In a compact servo this wheel turns on the same axis as the motor, above a fixed bridge that covers the motor's pinion. All heights are from the deck.

- Under it: the bridge, 7 mm across, up to 2.5 mm; on that a post, 4 mm across, up to 4.85 mm, which holds the wheel's pin.
- Driven by an 11-tooth pinion, module 0.3, 20 degrees, shift +0.4, axis 8.85 mm away, with full teeth from 1.05 to 2.7 mm. A larger wheel lies under that pinion, up to 1.05 mm.
- On the driving axis, a 6 mm wide pinion turns from 3.05 mm up, and a 14.8 mm wheel from 7.4 mm up.
- It carries an 11-tooth pinion of the same form, turned down to 3.32 mm across from 4.9 to 6.9 mm.
- Stall torque 0.16 N m, in grease. 50,000 a year.

The teeth have to start below the bridge's top, while the pinion they drive starts above the post. A flat wheel cannot do both, so this one is a hollow bell.

Its 48 teeth, shifted −0.4, occupy 1.4 to 2.7 mm above the deck. That is 0.35 mm clear of the wheel below and of the 6 mm pinion above. Inside, an 8 mm mouth clears the bridge by 0.5 mm all round, and a 5 mm room clears the post by the same. Outside, the bell steps in to 10 mm and then 7.4 mm, which passes the neighbouring pinion and keeps the walls at 1 to 1.2 mm.

The 2 mm thick crown has a hole broached to the pinion's teeth, which carry the torque. It ends 0.5 mm under the wheel above.

Flank pressure is about 1,200 MPa at stall, so I use 16MnCr5: turned, broached, hobbed and case-hardened.

The part in CadQuery (millimetres):

```python
"""Stepped wheel. A hollow bell that stands over the bridge. Its underside lies on z = 0, which is 1.4 mm above the deck."""

import math
import cadquery as cq

lead_in = 0.2


class Teeth:
    def __init__(self, module, count, shift, backlash=0.03, angle=20):
        self.module = module
        self.count = count
        self.shift = shift
        self.backlash = backlash
        self.angle = angle


stepped_wheel_teeth = Teeth(0.3, 48, -0.4)
stepped_pinion_teeth = Teeth(0.3, 11, 0.4, 0.01)
stepped_wheel_width = 1.3
stepped_stub = 2
bell_mouth_d, bell_mouth_depth, bell_room_d, bell_room_depth = 8, 1.5, 5, 3.5
bell_step_d, bell_step_height, bell_top_d = 10, 2.6, 7.4
bell_height = bell_room_depth + stepped_stub


def pitch_r(teeth):
    return teeth.module * teeth.count / 2


def tip_r(teeth):
    return pitch_r(teeth) + teeth.module * (1 + teeth.shift)


def root_r(teeth):
    return tip_r(teeth) - 2.25 * teeth.module


def half_tooth(teeth, r):
    """Degrees from the middle of an involute tooth to its flank at radius r."""
    angle = math.radians(teeth.angle)
    base = pitch_r(teeth) * math.cos(angle)
    thickness = teeth.module * (math.pi / 2 + 2 * teeth.shift * math.tan(angle)) - teeth.backlash
    there = math.acos(base / max(r, base))
    return math.degrees(thickness / (2 * pitch_r(teeth)) + math.tan(angle) - angle - math.tan(there) + there)


def polar(r, degrees):
    return r * math.cos(math.radians(degrees)), r * math.sin(math.radians(degrees))


def tooth_gaps(teeth, width):
    """All the gaps of a gear of this width, from z = 0 up; a tooth points along +x."""
    half_pitch, root, outside = 180 / teeth.count, root_r(teeth), tip_r(teeth) + 0.08 * teeth.module
    radii = [root + 0.3 * teeth.module + (outside - root - 0.3 * teeth.module) * k / 5 for k in range(6)]
    gaps = [half_pitch - half_tooth(teeth, r) for r in radii]
    low, high = [[polar(r, side * a) for r, a in zip(radii, gaps)] for side in (-1, 1)]
    gap = (
        cq.Workplane("XY")
        .moveTo(*low[0])
        .spline(low[1:], includeCurrent=True)
        .lineTo(outside + teeth.module, 0)
        .lineTo(*high[-1])
        .spline(high[-2::-1], includeCurrent=True)
        .threePointArc((root, 0), low[0])
        .close()
        .extrude(width)
        .val()
    )
    return cq.Workplane("XY").polarArray(0, half_pitch, 360, teeth.count).eachpoint(lambda loc: gap.moved(loc))


def toothed_hole(teeth, inner, outer, play):
    """Corners of a broached hole that takes these teeth between two radii; its own teeth are bevelled to clear the round roots."""
    foot = max(inner, root_r(teeth) + 0.3 * teeth.module)
    flank = [(r, half_tooth(teeth, r) + math.degrees(play / r)) for r in (foot, (foot + outer) / 2, outer)]
    if inner < foot:
        flank = [(inner, (flank[0][1] + 180 / teeth.count) / 2), *flank]
    tooth = [*[(r, -a) for r, a in flank], (outer, 0), *flank[::-1]]
    return [polar(r, a + k * 360 / teeth.count) for k in range(teeth.count) for r, a in tooth]


def seat_pilot(teeth):
    """The stock drill that opens a wheel for the broach."""
    return math.ceil(20 * root_r(teeth) + teeth.module) / 10


def pinion_seat(teeth):
    return toothed_hole(teeth, seat_pilot(teeth) / 2, pitch_r(teeth), 0)


def bell_outside():
    tip, step, top = tip_r(stepped_wheel_teeth), bell_step_d / 2, bell_top_d / 2
    return [(tip, 0), (tip, stepped_wheel_width), (step, stepped_wheel_width), (step, bell_step_height - lead_in), (step - lead_in, bell_step_height),
            (top, bell_step_height), (top, bell_height - lead_in), (top - lead_in, bell_height)]


seat = (
    cq.Workplane("XY", origin=(0, 0, bell_room_depth))
    .polyline(pinion_seat(stepped_pinion_teeth))
    .close()
    .extrude(stepped_stub)
)

wheel = (
    cq.Workplane("XZ")
    .polyline([*bell_outside(), (0, bell_height), (0, bell_room_depth), (bell_room_d / 2, bell_room_depth), (bell_room_d / 2, bell_mouth_depth),
               (bell_mouth_d / 2, bell_mouth_depth), (bell_mouth_d / 2, 0)])
    .close()
    .revolve(360, (0, 0, 0), (0, 1, 0))
    .cut(tooth_gaps(stepped_wheel_teeth, stepped_wheel_width))
    .cut(seat)
)

result = wheel
```
